Users open and shut a small vacuum valve by this handle, with up to 5 N m and sometimes in gloves. Heights are from the bonnet's flat top. A fixed boss, 42 mm across and 27 mm high, stands there and should be hidden. Above it rises the drive's 17.94 mm brass journal, which ends at 44 mm and has a cross hole at 38 mm. An M6 × 16 set screw with a 4 mm dog fits that hole and carries the torque; its outer end stands 21.5 mm from the axis and must not stick out. A round cap, 37.58 mm across and 4 mm thick, rests on the journal's end and closes the handle. Four screw heads, 5.5 mm across on a 49 mm square, must stay within reach of a key from above. The handle may take up 60 mm in height, and 1,200 are wanted yearly.

A hollow handle hides the boss and saves weight, so it is turned from 6061-T6 bar and anodised. At 50 mm across, 5 N m takes 200 N at the rim, and the screw heads at 34.6 mm from the axis stay free.

It stands 2 mm off the bonnet and is 45.5 mm high. The lower bore, 43 mm across and 26 mm deep, clears the boss by 0.5 mm at the side and 1 mm on top. The 16 mm of metal above it has an 18 mm bore for the journal and a tapped M6 hole at the height of the cross hole. The screw ends about 3 mm below the surface.

Nine flats, 8.7 mm wide and 39 mm long, give the fingers an edge. They are open at the top, so one end mill cuts them all. A 37.5 mm counterbore, 3.5 mm deep, holds the cap by a press fit.

The model, in FreeCAD:

```python
"""Knob, with z = 0 at its lower end, 2 mm above the bonnet's flat top."""

from math import cos, radians

import FreeCAD as App
import Part
from FreeCAD import Vector

JOURNAL_D = 18
KNOB_D = 50
KNOB_H = 45.5
KNOB_BREAK = 0.3
GRIPS, GRIP_ANGLE, GRIP_L = 9, 20, 39
GRIP_AT = KNOB_D / 2 * cos(radians(GRIP_ANGLE / 2))
SKIRT_D, SKIRT_L = 43, 26
SET_D = 6
SET_Z = 36
CAP_D, CAP_PROUD = 37.5, 0.5
CAP_T = 4
CAP_FLOOR = KNOB_H + CAP_PROUD - CAP_T
Z = Vector(0, 0, 1)


def rims(part, *circles):
    """The circular edges about z that have the given (diameter, height)."""
    return [e for e in part.Edges if isinstance(e.Curve, Part.Circle) for d, z in circles
            if abs(2 * e.Curve.Radius - d) < 1e-4 and (e.Curve.Center - Vector(0, 0, z)).Length < 1e-4]


# the seam lies in the middle of a grip, clear of the grips' corners
knob = Part.makeCylinder(KNOB_D / 2, KNOB_H).rotated(Vector(), Z, 90)
grip = Part.makeBox(2, 12, GRIP_L, Vector(GRIP_AT, -6, KNOB_H - GRIP_L))
knob = knob.cut([grip.rotated(Vector(), Z, 90 + i * 360 / GRIPS) for i in range(GRIPS)])
knob = knob.makeChamfer(KNOB_BREAK, [e for e in knob.Edges if e.CenterOfMass.z > KNOB_H - 1e-4])

knob = knob.cut(Part.makeCylinder(SKIRT_D / 2, SKIRT_L))
knob = knob.cut(Part.makeCylinder(JOURNAL_D / 2, KNOB_H))
knob = knob.cut(Part.makeCylinder(CAP_D / 2, KNOB_H - CAP_FLOOR, Vector(0, 0, CAP_FLOOR)))
knob = knob.makeChamfer(KNOB_BREAK, rims(knob, (KNOB_D, 0), (SKIRT_D, 0), (JOURNAL_D, SKIRT_L)))

knob = knob.cut(Part.makeCylinder(SET_D / 2, KNOB_D / 2, Vector(0, 0, SET_Z), Vector(0, 1, 0)))

result = knob
Part.show(result)
```
